- Outlet tip of a laboratory dispenser, pointing down into the receiving vessel. A closure cap seals on it between uses.
- Datum: the lower end of the discharge tube, which is FEP, 6 mm outside and 4 mm inside.
- Cap: its socket tapers 6 % on the diameter and is 3.28 mm across at 7 mm below the datum, where the nozzle must end. It grips over the last 3.5 mm, and its floor is 1.7 mm lower. Its cone is held to ±0.035 mm. Higher up it widens to 6.8 mm.
- Pulling the cap off takes up to 30 N, which must not draw the nozzle out.
- Flow: up to 10 mL in 3 s.
- Acids and solvents, 15 to 40 °C; steam at 121 °C.
- 20,000 a year.

Two fits matter: the nozzle must stay in the tube, and the cap must wedge on it.

The cone is 3.3 mm across at the tip with the cap's 6 % taper, so it is 0.02 mm tight. On so slow a taper, size errors grow lengthwise. With both cones within ±0.035 mm, the cap's place shifts by up to 0.07 / 0.06 = 1.2 mm, inside the 1.7 mm of room. Looser limits could let the cap bottom before it seals. The mould parts at the flange, so no seam crosses the cone.

In the tube, a 4.2 mm shank is 0.2 mm tight, and a barb 4.6 mm across bites when the cap is pulled. The 5.8 mm flange stops against the tube's end without standing outside it, so the cap passes.

The bore narrows from 2.2 to 1.6 mm. At 3.3 mL/s the jet leaves at 3,300 / 2.0 = 1,650 mm/s, which costs only about 0.014 bar.

PFA is used because it can be moulded and resists everything dispensed.

The part in build123d (millimetres):

```python
"""Nozzle."""

from build123d import *

TIGHT = 0.2  # on the diameter, in moulded push fits
BARB = 0.1  # half of how far the barb stands over its push fit, a side
TUBE_D = 6
TUBE_WALL = 1
NOZZLE_L = 7
NOZZLE_BARB = 4.5
ORIFICE = 1.6
TIP_D = 3.3
TIP_TAPER = 0.06


def spin(*points, on=Plane.XZ, mode=Mode.ADD):
    """Revolves an (r, z) profile about the plane's upright axis; a third figure rounds that corner."""
    with BuildSketch(on) as profile:
        Polygon(*[p[:2] for p in points], align=None)
        for r, z, radius in (p for p in points if len(p) == 3):
            fillet(profile.vertices().sort_by_distance((r, z, 0))[0], radius)
    return revolve(profile.sketch, Axis(on.origin, on.y_dir), mode=mode)


r = (TUBE_D + TIGHT) / 2 - TUBE_WALL
with BuildPart() as nozzle:
    spin((ORIFICE / 2, -NOZZLE_L), (TIP_D / 2, -NOZZLE_L), ((TIP_D + TIP_TAPER * (NOZZLE_L - 1.5)) / 2, -1.5), (TUBE_D / 2 - 0.1, -0.4),
         (TUBE_D / 2 - 0.1, 0), (r, 0), (r, NOZZLE_BARB), (r + 2 * BARB, NOZZLE_BARB), (r - 0.2, NOZZLE_BARB + 2), (r - 1, NOZZLE_BARB + 2))

result = nozzle.part
```
